An instrument cart of welded steel tube rolls on four screw-in castors. This part gives each castor its thread. The datum is the tube's underside.

- Tube: 30 mm wide, 20 mm high, 1.5 mm wall, with a 20 mm hole through both walls.
- Castor: M12 stem, 25 mm long, with a flat shoulder that must bear on this part and stay clear of the tube.
- The stem's end may stand at most 2.5 mm above the tube, as a low cover goes over it.
- The loaded cart weighs 81 kg. On an uneven floor two castors may carry it all. Each wheel's axle is 36 mm aside from its stem.
- The cart is plated after it is joined.
- 600 a year.

Two wheels may carry 81 × 9.81 / 2 = 397 N each, and the trailing axle turns that into 397 × 36 = 14.3 N·m at the stem. A nut on one thin wall would load that wall in bending. A bush through both walls takes the moment as a couple 18.5 mm apart: 773 N, or 773 / (20 × 1.5) = 26 MPa on the wall.

Mild steel welds to the tube and takes the same plating. The bush is turned and tapped from bar in one chucking. Its shank is 19.8 mm for the 20 mm hole and ends flush with the tube's top, with a chamfer to start it.

Below, a flange 25 mm across and 3 mm thick stops it against the tube and gives the castor its seat. With 23 mm of length in all, the 25 mm stem stands out by 2 mm, inside the cover's room.

The part in CadQuery (millimetres):

```python
"""Cart bush."""

import cadquery as cq

CART_TUBE = (30, 20, 1.5)
CART_BUSH = (20, 25, 3)
CART_BUSH_PROFILE = [
    (12, -CART_BUSH[2]),
    (CART_BUSH[1], -CART_BUSH[2]),
    (CART_BUSH[1], 0),
    (CART_BUSH[0] - 0.2, 0),
    (CART_BUSH[0] - 0.2, CART_TUBE[1] - 0.5),
    (CART_BUSH[0] - 1.2, CART_TUBE[1]),
    (12, CART_TUBE[1]),
]
profile = CART_BUSH_PROFILE

result = (
    cq.Workplane("XZ")
    .polyline([(d / 2, z) for d, z in profile])
    .close()
    .revolve(360, (0, 0, 0), (0, 1, 0))
)
```
